- Closes the opening in the nose of a small indoor robot. Lamps and an infrared eye look out through it, and their electronics should not show.
- Datum: turning centre at floor level, z up, nose ahead.
- Opening in the shell: top edge at z 95, 300 mm wide there; it reaches down to z 65 over the middle 98 mm.
- The shell's inner face is an arc of about R237 round the datum and leans in 1 degree toward the top.
- Shell bosses for 2.9 mm thread-forming screws: 95 mm to each side, 203 mm ahead, undersides at z 98.
- Behind: chassis edge at R233.7, z 55 to 58; a soft rubber hood, 19 mm wide, presses on the middle at z 75 to 89.
- Knocks from parcels and other robots.
- 3,000 a year.

Polycarbonate withstands knocks, and a smoked grade hides the boards while lamps and infrared still pass. The curved, leaning face and the two fixings come out of one moulding.

The window is a band 308 mm wide and 45 to 47 high, larger than the opening all round, so its own edges stay hidden. It is 2.5 mm thick and follows the shell's inner face with 0.2 mm of gap. Pushed in by about 0.6 mm, its lower edge meets the chassis, which then shares the blow with the ears and their screws.

Two ears, 11.5 mm wide at the root, reach back from the upper part to the shell's bosses. Their screw holes run across the direction in which the mould opens, so each is a slot open to the rear and needs no side core. The edges have 0.75 degrees of draft and the ears 0.55. Polycarbonate cracks from sharp inner corners when knocked, so the ears' roots have a radius of 0.5 mm. The ears' long edges are rounded too, which lets that radius run round each ear unbroken.

The part in FreeCAD (millimetres):

```python
"""Nose window."""

import math

import FreeCAD as App
import Part
from FreeCAD import Vector

LENGTH, WIDTH, CORNER = 480, 380, 100
BODY = (LENGTH, WIDTH, LENGTH / 2, CORNER)  # nose and tail are arcs about the turning centre
WAIST = 62
DECK = 125
SHOULDER = 22
SHELL_DRAFT = 1
LENS_IN, LENS_T, LENS_HALF, LENS_Z = 3.2, 2.5, 154, (54, 98)
LENS_SCREW, EAR_T, EAR_W = (95, -203), 2.5, 12
EAR_EDGE, EAR_ROOT = 0.8, 0.5  # radii; the draft takes the edges' down to 0.4 at the tip
SIDES = (1, -1)


def polar(r, angle, about=(0, 0)):
    return about[0] + r * math.cos(math.radians(angle)), about[1] + r * math.sin(math.radians(angle))


def slope(angle):
    return math.tan(math.radians(angle))


LENS_SCREWS = [(side * LENS_SCREW[0], LENS_SCREW[1]) for side in SIDES]


def plan(length, width, end, corner, inset=0, z=0):
    """Straight flanks, round corners and an arc across each end."""
    centre = (0, length / 2 - end)
    angle = math.degrees(math.acos((width / 2 - corner) / (end - corner)))
    corner_at = polar(end - corner, angle, centre)
    flank, blend = (width / 2 - inset, corner_at[1]), polar(end - inset, angle, centre)
    bend = polar(corner - inset, angle / 2, corner_at)
    outline = [
        (flank[0], -flank[1]),
        flank,
        bend,
        blend,
        (0, centre[1] + end - inset),
        (-blend[0], blend[1]),
        (-bend[0], bend[1]),
        (-flank[0], flank[1]),
    ]
    edges = []
    for s in SIDES:
        p = [Vector(s * x, s * y, z) for x, y in outline]
        edges.append(Part.LineSegment(p[0], p[1]).toShape())
        edges.append(Part.Arc(p[1], p[2], p[3]).toShape())
        edges.append(Part.Arc(p[3], p[4], p[5]).toShape())
        edges.append(Part.Arc(p[5], p[6], p[7]).toShape())
    return Part.Wire(edges)


def shell_skin(inset=0):
    """The upper shell's outer body below the shoulder, or the room that lies so far inside it."""
    top = DECK - SHOULDER
    sections = [plan(*BODY, inset + (z - WAIST) * slope(SHELL_DRAFT), z) for z in (0, top)]
    return Part.makeLoft(sections, True, True)


def rounded_rectangle(width, height, radius, at):
    """A rectangle with round corners, centred there and square to the y axis."""
    x, z = width / 2 - radius, height / 2 - radius
    arcs = []
    for i, corner in enumerate([(x, z), (-x, z), (-x, -z), (x, -z)]):
        points = [polar(radius, 90 * i + turn, corner) for turn in (0, 45, 90)]
        arcs.append([at + Vector(px, 0, pz) for px, pz in points])
    edges = []
    for i, arc in enumerate(arcs):
        edges.append(Part.Arc(*arc).toShape())
        edges.append(Part.LineSegment(arc[2], arcs[(i + 1) % 4][0]).toShape())
    return Part.Wire(edges)


def drafted_block(width, height, radius, at, length, taper):
    """A rounded block that narrows as it runs along y."""
    inset = abs(length) * slope(taper)
    root = rounded_rectangle(width, height, radius, at)
    tip = rounded_rectangle(width - 2 * inset, height - 2 * inset, radius - inset, at + Vector(0, length, 0))
    return Part.makeLoft([root, tip], True, True)


def ear(at, z, wall):
    """A drafted tab that reaches from a wall at that y to a screw, with an open slot."""
    way, reach = math.copysign(1, at[1]), abs(wall - at[1])
    tab = drafted_block(
        EAR_W, EAR_T + 2 * reach * slope(0.55), EAR_EDGE, Vector(at[0], wall, z), -way * (reach + 4), 0.55
    )
    outline = [(1.55, 0), (0, 1.55 * way), (-1.55, 0), (-1.7, -5 * way), (1.7, -5 * way)]
    p = [Vector(at[0] + x, at[1] + y, z - EAR_T) for x, y in outline]
    slot = Part.Wire([
        Part.Arc(p[0], p[1], p[2]).toShape(),
        Part.LineSegment(p[2], p[3]).toShape(),
        Part.LineSegment(p[3], p[4]).toShape(),
        Part.LineSegment(p[4], p[0]).toShape(),
    ])
    return tab.cut(Part.Face(slot).extrude(Vector(0, 0, 2 * EAR_T)))


window = drafted_block(
    2 * LENS_HALF, LENS_Z[1] - LENS_Z[0] + 3, 4, Vector(0, -168, sum(LENS_Z) / 2 + 1), -80, 0.75
)
window = window.cut(shell_skin(LENS_IN + LENS_T))
for at in LENS_SCREWS:
    window = window.fuse(ear(at, LENS_Z[1] - EAR_T / 2, -LENGTH / 2))
window = window.removeSplitter().common(shell_skin(LENS_IN))
roots = [e for e in window.Edges if e.BoundBox.YMax < LENS_SCREW[1] - 5]  # only the ears' roots lie wholly so far ahead
window = window.makeFillet(EAR_ROOT, roots)  # polycarbonate cracks from sharp inner corners

result = window
Part.show(result)
```
